Inside a drone's battery, two blocks of cells stand end to end and must be joined in series by a short conductor. Each block ends in a copper tab, 7.5 mm wide and 0.3 mm thick, that lies flat along the pack's side. From the middle of the joint, the tabs run from 1.1 to 7.4 mm on either side; the first 0.8 mm of each is a bend, and from 1.9 mm on their outer faces lie in one plane. The case wall is 1.6 mm outside that plane, and the bay is 9 mm wide. Behind the tabs, the cells' cans come within about 1 mm of them. The whole pack current passes here: 11 to 14 A in the hover and 50 A at the drives' limit. The cells must not be heated when the joint is made. 300 a year.

At 50 A a bridge of the tabs' own section, 7.5 × 0.3 = 2.3 mm², would carry 22 A/mm² over its whole length. A bar of 7.5 × 0.8 mm has 6 mm² and brings that down to 8.3 A/mm². Copper of that section and 14 mm length has about 40 µΩ, so it loses 0.1 W at the limit.

The 0.8 mm thickness leaves about 0.8 mm to the case wall, and the width matches the tabs. With 14 mm of length the bar covers 5.9 mm of each tab and touches 5.1 mm of it, past the bend, enough for a laser weld. Welding puts little heat into the tabs, and they keep it away from the cells; soldering would heat them for longer. But the beam has to pass through the bar's 0.8 mm and stop within the tab's 0.3 mm, and one that breaks through strikes a cell. So the weld's depth is set on loose bars and tabs first, and for each weld a copper strip of 6 × 0.8 mm, with polyimide tape on the cells' side, is slid behind the tab; the seam stays within the strip's width.

Both tabs lie in one plane, so the bar stays flat and is simply laser-cut from sheet. Its corners are rounded by 1 mm, so that they don't cut into anything beside them.

The model, in CadQuery:

```python
"""Link bar."""

import cadquery as cq

BAR_W = 7.5
BAR_T = 0.8
LINK_L = 14

# A rectangle with round corners
result = cq.Workplane("XY").rect(LINK_L, BAR_W).extrude(BAR_T).edges("|Z").fillet(1)
```
